The cables of a welding robot plug into the back of its cast base. This part closes the opening there and carries the sockets. Positions are in mm from the middle of the opening, seen from inside, across then up.
- Opening: 220 by 116. The flat face round it has M5 threads on 236 by 132, and the part may cover 265 by 165.
- Motor socket at (38, −26): barrel 52.4 diameter, M4 screws on a 49.23 square.
- Signal socket at (−72, −32): barrel 31.8, M3 screws on a 31.75 square.
- Circuit board inside, on M3 spacers at (−90, 12), (50, 12), (−90, 50), (50, 50) and (−40, 33).
- An M4 earth terminal inside, clear of all these.
- Plugs are screwed on and off by hand; the cables are held elsewhere. Spatter and dust outside.
- There is no room to hold nuts behind it. 200 a year.

With no access for nuts, every socket, spacer and earth screw needs a thread in the panel itself. That sets the thickness: 4 mm of S235 gives eight turns of M3 and nearly six of M4. Thin sheet would need inserts.

The outline is 254 by 152 mm with 8 mm corners. It overlaps the opening by 17 mm at the sides and 18 mm above and below, and leaves 9 mm from the fixing screws' centres to the edge at the sides. The socket holes are 53.4 and 32.8 mm, 1 mm over the barrels, so the small screws locate the sockets and the barrels do not bind.

The earth thread sits at (−20, −46), between the two sockets and below the board. Laser cutting makes the outline and large holes without tooling; the threads are then tapped in a jig. The panel is deburred and painted, with all its threads plugged and the inside face masked 12 mm wide round the earth thread and the five spacer threads. Paint there would insulate the earth terminal, and the spacers, which earth the screens of the cables on the board.

The model, in OpenSCAD:

```openscad
// Connector panel, seen from inside: x runs across and y up, from an origin 88 mm below the middle of the opening; z runs inward from the outer face.

$fn = 180;

function corners_of(w, h, at = [0, 0]) =
    [for (c = [[1, 1], [-1, 1], [-1, -1], [1, -1]]) at + [c.x * w / 2, c.y * h / 2]];

CLEAR_M5 = 5.5;  // ISO 273
PANEL_Z = 88;
PANEL_SCREWS = corners_of(236, 132, [0, PANEL_Z]);

// [place, barrel, square, screw], MS3102 sizes 36 and 22
MOTOR_SOCKET = [[38, 62], 52.4, 49.23, 4];
SIGNAL_SOCKET = [[-72, 56], 31.8, 31.75, 3];

BOARD_AT = [-20, 119];
BOARD_HOLES = concat(corners_of(140, 38), [[-20, 2]]);

PANEL_T = 4;
EARTH_SCREW = [-20, 42];
BOARD_POSTS = [for (p = BOARD_HOLES) BOARD_AT + p];

function socket_screws(socket) = corners_of(socket[2], socket[2], socket[0]);

module centred(w, h, radius, at = [0, 0]) {
    translate(at)
        offset(r = radius)
            square([w - 2 * radius, h - 2 * radius], center = true);
}

module holes(d, places) {
    for (p = places)
        translate(p)
            circle(d = d);
}

linear_extrude(PANEL_T)
    difference() {
        centred(254, 152, 8, [0, PANEL_Z]);

        holes(CLEAR_M5, PANEL_SCREWS);
        for (socket = [MOTOR_SOCKET, SIGNAL_SOCKET])
            holes(socket[1] + 1, [socket[0]]);

        // socket and board screws
        holes(SIGNAL_SOCKET[3], concat(socket_screws(SIGNAL_SOCKET), BOARD_POSTS));

        // socket and earth screws
        holes(MOTOR_SOCKET[3], concat(socket_screws(MOTOR_SOCKET), [EARTH_SCREW]));
    }
```
